- Folding propeller blade for a heavy-lift drone, for rotors that turn clockwise seen from above.
- Datum: the pivot's axis, 48 mm from the shaft. The tip is 295 mm from the pivot.
- The pivot is a fixed sleeve, 11.95 mm across and 17 mm long, between two plates with round ends of 26 mm.
- In the same 17 mm lie two thrust washers, 18 mm across and 1 mm thick, and a disc spring 1.35 mm high when fitted. The spring presses with 330 N.
- The blade straightens by its own pull and is folded by hand.
- Lift: 34 N in loaded hover at 3,900 rpm, 65 N at 5,400 rpm. Pull at 5,400 rpm: about 1.6 kN for a blade of 36 g.
- Rain, sun, damp storage.
- 1,800 a year.

A twisted, tapering shape at 1,800 a year belongs in a mould, and PA6 with 30% glass gives stiffness at low mass.

The root's hub is 13.65 mm thick, which is what washers and spring leave of the 17 mm. Its rim stands half a millimetre higher on each face, round the washers. Solid, it would sink and warp, so a groove from both faces leaves a 5 mm web between hub and rim. On the sleeve the pull bears at about 10 MPa (1.6 kN / 12 x 13.65 mm).

The neck is cored from below by four slots for the same reason. Beyond it, pitch falls from 27° to 8° at the tip, as the speed rises. The section is a cambered aerofoil, about 4.1 mm thick at 140 mm, to resist twisting. Moist nylon is softer, so flutter must be checked in an overspeed run.

CAD program (FreeCAD, mm):

```python
"""Blade CW."""

import math
import FreeCAD as App
import Part
from FreeCAD import Vector

ROOT_D = 26
YOKE_T = 7
BRIDGE_Z = 24
SLEEVE_D = 11.95
SLEEVE_L = BRIDGE_Z - YOKE_T
WASHER = (18, 12.1, 1)  # outside, bore and thickness
SPRING_FITTED = 1.35
BLADE_HUB_T = SLEEVE_L - 2 * WASHER[2] - SPRING_FITTED
BLADE_RIM_T = BLADE_HUB_T + WASHER[2]
BLADE_HUB_R, BLADE_RIM_R, BLADE_WEB = 9.2, 10.8, 5  # the groove between the root's hub and its rim, and the web that joins them
BLADE_ROWS = [(9, 20, 0, 13), (14, 21, 6, 10), (24, 25, 20, 7.5), (36, 29, 26, 6), (52, 31, 27, 5), (90, 30, 23, 4.8),
              (140, 27, 17.5, 4.4), (200, 21.5, 13, 3.7), (260, 16.5, 9.5, 2.5), (287, 14.5, 8.5, 1.8), (295, 10, 8, 1.4)]
BLADE_SECTION = [(0, 0, 0.1, 0.1), (0.03, 0.14, 0.47, 0.36), (0.11, 0.47, 0.8, 0.63), (0.25, 0.86, 0.99, 0.87), (0.43, 1, 0.95, 0.99),
                 (0.6, 0.89, 0.76, 0.98), (0.76, 0.64, 0.51, 0.85), (0.9, 0.31, 0.24, 0.56), (1, 0, 0, 0)]
BLADE_CAMBER = 0.04
BLADE_NECK = (14, 40)
BLADE_LAND = 0.8
BLADE_CORES, CORE_W, CORE_SKIN = [(7.2, 52), (2.4, 52), (-2.4, 42), (-7.2, 32)], 1.3, 2.5


def turn(points):
    """Revolves a profile of (radius, z) about z."""
    corners = [Vector(r, 0, z) for r, z in points]
    profile = Part.Face(Part.makePolygon(corners + corners[:1]))
    return profile.revolve(Vector(0, 0, 0), Vector(0, 0, 1), 360)


def blade_stations(count=37):
    """The rows at steps that are closest at the neck, on curves that never overshoot them."""
    steps = [b[0] - a[0] for a, b in zip(BLADE_ROWS, BLADE_ROWS[1:])]
    rates = [[(v - u) / h for u, v in zip(a, b)] for a, b, h in zip(BLADE_ROWS, BLADE_ROWS[1:], steps)]
    slopes = [rates[0], *([2 * p * q / (p + q) if p * q > 0 else 0 for p, q in zip(a, b)] for a, b in zip(rates, rates[1:])), rates[-1]]
    rows = []
    for i in range(count):
        u = i / (count - 1)
        x = BLADE_ROWS[0][0] + sum(steps) * (u - 0.7 * math.sin(math.pi * u) / math.pi)
        k = min(sum(row[0] <= x for row in BLADE_ROWS), len(steps)) - 1
        h = steps[k]
        t = (x - BLADE_ROWS[k][0]) / h
        rows.append([(1 + 2 * t) * (1 - t) ** 2 * a + t * (1 - t) ** 2 * h * p + t * t * (3 - 2 * t) * b + t * t * (t - 1) * h * q
                     for a, b, p, q in zip(BLADE_ROWS[k], BLADE_ROWS[k + 1], slopes[k], slopes[k + 1])])
    return rows


def aerofoil(x, width, pitch, thick):
    """The section at x, leading edge toward +y and high."""
    oval = min(max((BLADE_NECK[1] - x) / (BLADE_NECK[1] - BLADE_NECK[0]), 0), 1)
    rise, camber = math.tan(math.radians(pitch)), (1 - oval) * BLADE_CAMBER * width / math.cos(math.radians(pitch)) ** 2
    back, face = [], []
    for c, arch, foil, neck in BLADE_SECTION:
        y = width * (0.5 - c)
        middle = y * rise + arch * camber
        deep = (foil + oval * (neck - foil)) * (thick - 0.4 * BLADE_LAND) + c * BLADE_LAND
        back.append(Vector(x, y, middle + deep / 2))
        face.append(Vector(x, y, middle - deep / 2))
    along = [float(i) for i in range(len(BLADE_SECTION))]
    back_curve, face_curve = Part.BSplineCurve(), Part.BSplineCurve()
    back_curve.interpolate(Points=back, Parameters=along)
    face_curve.interpolate(Points=face, Parameters=along)
    return Part.Wire([back_curve.toShape(), Part.makeLine(back[-1], face[-1]), face_curve.toShape(), Part.makeLine(face[0], back[0])])


def blade_loft():
    return Part.makeLoft([aerofoil(*row) for row in blade_stations()], True, False, False, 8)


def slot(start, end, y, z, r):
    """A slot's outline at height z, with its end arcs centred at start and end."""
    a, b = Vector(start, y - r, z), Vector(end, y - r, z)
    c, d = Vector(end, y + r, z), Vector(start, y + r, z)
    return Part.Wire([
        Part.makeLine(a, b),
        Part.Arc(b, Vector(end + r, y, z), c).toShape(),
        Part.makeLine(c, d),
        Part.Arc(d, Vector(start - r, y, z), a).toShape(),
    ])


def blade_cores():
    """The room of the neck's slots."""
    cores = []
    r = (CORE_W + 0.3) / 2
    draft = 2 * BLADE_RIM_T * math.tan(math.radians(0.6))
    for y, end in BLADE_CORES:
        start = math.sqrt((ROOT_D / 2 + CORE_W) ** 2 - y * y)
        cores.append(Part.makeLoft([slot(start, end, y, -BLADE_RIM_T, r), slot(start, end, y, BLADE_RIM_T, r - draft)], True, True))
    room = blade_loft().translated(Vector(0, 0, -CORE_SKIN))
    return [core.common(room) for core in cores]


def make_blade_ccw():
    hub, rim, web, r, pin = BLADE_HUB_T / 2, BLADE_RIM_T / 2, BLADE_WEB / 2, ROOT_D / 2, SLEEVE_D / 2 + 0.1
    blade = blade_loft()
    for core in blade_cores():
        blade = blade.cut(core)
    blade = blade.fuse(turn([(0, -rim), (r - 0.15, -rim), (r, 0), (r - 0.15, rim), (0, rim)])).removeSplitter()
    blade = blade.cut(turn([(0, -rim), (pin + 0.07, -rim), (pin, 0), (pin + 0.07, rim), (0, rim)]))
    for s in (1, -1):  # the root is cored from both faces, and the washers lie in its rim
        blade = blade.cut(turn([(0, s * rim), (0, s * hub), (BLADE_HUB_R, s * hub), (BLADE_HUB_R + 0.2, s * web), (BLADE_RIM_R - 0.2, s * web), (BLADE_RIM_R, s * rim)]))
    return blade.removeSplitter()


def make_blade_cw():
    return make_blade_ccw().mirror(Vector(0, 0, 0), Vector(0, 1, 0))


result = make_blade_cw()
Part.show(result)
```
